- A worm gearbox sits on a shelf and also acts as the third bearing of a long hoist shaft. This part makes up the height between gearbox and shelf, so that bolting down does not bend the shaft.
- The gap differs from hoist to hoist: 0 to 4 mm, 2 mm expected.
- Gearbox foot: 110 mm along the shaft, 172 mm across it. Four M10 bolts pass through it, 90 mm apart along the shaft and 120 mm across.
- The bolt holes in the shelf are 12 mm wide, so the box can shift sideways.
- Load: bolt clamping, a 31 kg gearmotor and a rated torque of 230 N m about the shaft.
- Damp air beside coating tanks. 40 hoists a year, one place on each.

Since the gap is known only once the shaft lies in its other bearings, the part must be easy to make in several thicknesses. A flat laser-cut plate does that: one outline, cut from whichever sheet the fitter measures. The nominal piece is 2 mm.

It is 110 × 144 mm, as wide as the foot along the shaft and long enough to surround all four bolts. The torque changes the force at each bolt row by 230 / 0.12 = 1.9 kN, and the plate lies solid under both rows, so the box cannot rock.

The holes are 12 mm, like the shelf's. The M10 bolts keep 1 mm of room all round, and the gearbox can settle sideways where the shaft holds it. Stainless 304 needs no paint, which would creep under the bolts and add an unknown thickness.

The model, in CadQuery:

```python
"""Gearbox shim."""

import cadquery as cq

SHIM_T = 2  # shims are chosen at assembly, 0 to 4 thick
LIFT_FEET = [(x, y) for x in (-45, 45) for y in (-60, 60)]

size = (110, 144, SHIM_T)
places = LIFT_FEET
d = 12

result = (
    cq.Workplane("XY")
    .box(*size, centered=(True, True, False))
    .faces(">Z")
    .workplane(origin=(0, 0, 0))
    .pushPoints(places)
    .hole(d)
)
```
